The robot's top deck has a service opening behind the arm that needs a lid. It must come off with arm and mast in place.

Datum: the arm's axis where it meets the flat deck; y runs backward along the deck. The opening is 236 mm wide, from y = 116 to 447. The arm stands on a round riser of 154 mm at y = 0, which ends just above the deck; the foot on top of it is 149 mm across. The mast's foot begins at y = 523. The deck is flat to 180 mm on each side of the middle. It rises toward the back at 5.6°, while riser, arm and mast stand upright. A strip aerial, 7 mm high, is glued to it 110 mm to the robot's left of the middle, from y = −156 to −20.

Threaded points lie under the deck at x = ±133, y = 145 and 420, for M4 screws. The deck itself has wide holes there.

Paint mist settles on it, and it is wiped with water. Nobody stands on it. The lid should also cover the deck up to the riser, as that area gets dirty. 20 a year.

The deck is flat here, so a flat lid does. I rout it from 3 mm ABS sheet, coloured through so that wiping and scratches don't show, and leave it unpainted. A laser would melt the edges and give off hydrogen cyanide, and can't cut the countersinks.

It runs from y = −16 to 474, and widens from 316 to 344 mm with 36 mm corners. That stays on the flat of the deck, overlaps the opening by 27 mm or more all round, and keeps 49 mm from the mast.

Round the riser I cut a 158 mm circle. It is 2 mm clear at the sides and 1.6 mm behind, as the sloping deck cuts the upright riser in an oval 154.7 mm long. Because the lid ends 16 mm ahead of the axis, the circle is open in front: 2 × √(79² − 16²) = 154.7 mm. The lid is first swung round the riser until it points past the mast, with its rear end to the robot's right; the other way, its front edge would strike the aerial, which lies 4 mm ahead of it. Then it is raised above the riser and slides off past the 149 mm foot. Past the riser itself there is no play to count on, as the oval is up to 154.7 mm across.

Four countersunk M4 screws lie flush, with nothing to catch a cloth. Their 4.5 mm holes place the lid.

The model, in CadQuery:

```python
"""Deck cover."""

import cadquery as cq

BOW_STATIONS, BOW_SCREW_X = (-85, 190), 133
DECK_Y = -230
COVER_T, COVER_HALF, COVER_ENDS, COVER_CORNER = 3, (158, 172), (-16, 474), 36
RISER_D = 154
CLEAR = {2.5: 2.9, 3: 3.4, 4: 4.5, 5: 5.5, 6: 6.6, 8: 9}
SIDES = (1, -1)

DECK_SCREWS = [(k * BOW_SCREW_X, y - DECK_Y) for y in BOW_STATIONS for k in SIDES]

# Holes for ISO 10642 screws
m = 4
head = 1.12 * m

cover = (
    cq.Workplane("XY")
    .polyline([
        (COVER_HALF[0], COVER_ENDS[0]),
        (COVER_HALF[1], COVER_ENDS[1]),
        (-COVER_HALF[1], COVER_ENDS[1]),
        (-COVER_HALF[0], COVER_ENDS[0]),
    ])
    .close()
    .extrude(COVER_T)
    .edges("|Z")
    .fillet(COVER_CORNER)
    .faces(">Z")
    .workplane(origin=(0, 0, 0))
    .circle((RISER_D + 4) / 2)
    .cutThruAll()
    .pushPoints(DECK_SCREWS)
    .cskHole(CLEAR[m], 2 * head, 90)
)

result = cover
```
